Six supports in a wafer dryer's rotor would spread at 3,200 rpm if nothing tied their front ends. This piece ties them, and the cassette is loaded through it. Datum: rotor axis, +y toward the cassette's feet.

- Cassette with its play: foot corners at (±46.25, 90.5), flange corners at (±89.75, -76). It may arrive 1 mm off centre.
- Supports stand on the back face: flange bars with outer corners at (±92, -94.5), foot rails at (±49.5, 108), guides from x = ±104.75 to ±115.25 at y = 9 to 15.
- Two rod brackets stand on it too, 24° either side of -y, reaching out to radius 107.
- Each flange bar pulls outward here with about 1,400 N.
- The cassette makes the rotor heavy toward +y. This piece must help offset that and allow trimming.
- It must be located repeatably for machining and assembly.
- Wet, 60 °C; bowl 300 mm. 200 a year.

The opening follows the cassette. Its feet reach radius 101.6, so the bore is 204 mm. The flanges reach radius 118, and a bore that large would leave the guides and brackets nothing to stand on, so I cut a relief 184 mm wide for them alone. Its corners have a 12 mm radius. That leaves 16.4 mm of ring beside the flange bars, where a square corner would leave 11.4. The outside is 270 mm, to carry the bars' corners and their welds.

It is a laser blank of 6 mm 316L plate with milled edges. A 2 mm deep lead-in at 30° runs round the front of the opening to catch the cassette.

A step 2 mm deep across the front, on the +y side, takes weight off where the cassette adds it. It leaves the loaded rotor heavy on the opposite side, where drilling trims it; four holes show a typical set. Three tooling holes pin the ring for milling and again for welding.

The part in build123d (millimetres):

```python
"""Front ring."""

from math import radians, tan
from build123d import *

CAGE_D = 270
RING_T, RING_BORE = 6, 204
EDGE = 0.5  # chamfer of round edges
CSK = 0.4  # chamfer of drilled holes
MOUTH_L, MOUTH_ANGLE = 2, 30  # lead-in round the ring's opening
TOOLING_HOLES = [(0, -110.5, 4.5), (0, 112, 4), (-94, 75, 4)]
RING_TRIM = [(-30, -113.5, 16), (-11, -117.5, 16), (5, -120, 7.5), (43.5, -114, 6.5)]
STEP_R, STEP_ANGLE, STEP_DEPTH = 120, 81.5, 2
BAR_X = 92
RELIEF_Y = -82.5  # the ring is cut away for the flanges
RELIEF_R = 12  # keeps the ring wide under the bar
UP = (Align.CENTER, Align.CENTER, Align.MIN)


def rims(part, d):
    """The round edges of one diameter."""
    return part.edges().filter_by(GeomType.CIRCLE).filter_by(lambda e: abs(2 * e.radius - d) < 0.001)


with BuildPart() as ring:
    Cylinder(CAGE_D / 2, RING_T, align=UP)
    chamfer(rims(ring, CAGE_D), EDGE)
    with BuildSketch():
        Circle(RING_BORE / 2)
        with Locations((0, RELIEF_Y / 2)):
            RectangleRounded(2 * BAR_X, -RELIEF_Y, RELIEF_R)
    extrude(amount=RING_T, mode=Mode.SUBTRACT)
    front = ring.faces().sort_by(Axis.Z)[0]
    chamfer(front.inner_wires()[0].edges(), MOUTH_L * tan(radians(MOUTH_ANGLE)), MOUTH_L, reference=front)
    with PolarLocations(STEP_R, 1, STEP_ANGLE):
        Box(CAGE_D, CAGE_D, STEP_DEPTH, align=(Align.MIN, Align.CENTER, Align.MIN), mode=Mode.SUBTRACT)
    for x, y, d in TOOLING_HOLES + RING_TRIM:
        with Locations((x, y, RING_T)):
            CounterSinkHole(d / 2, d / 2 + CSK, counter_sink_angle=90)

result = ring.part
```
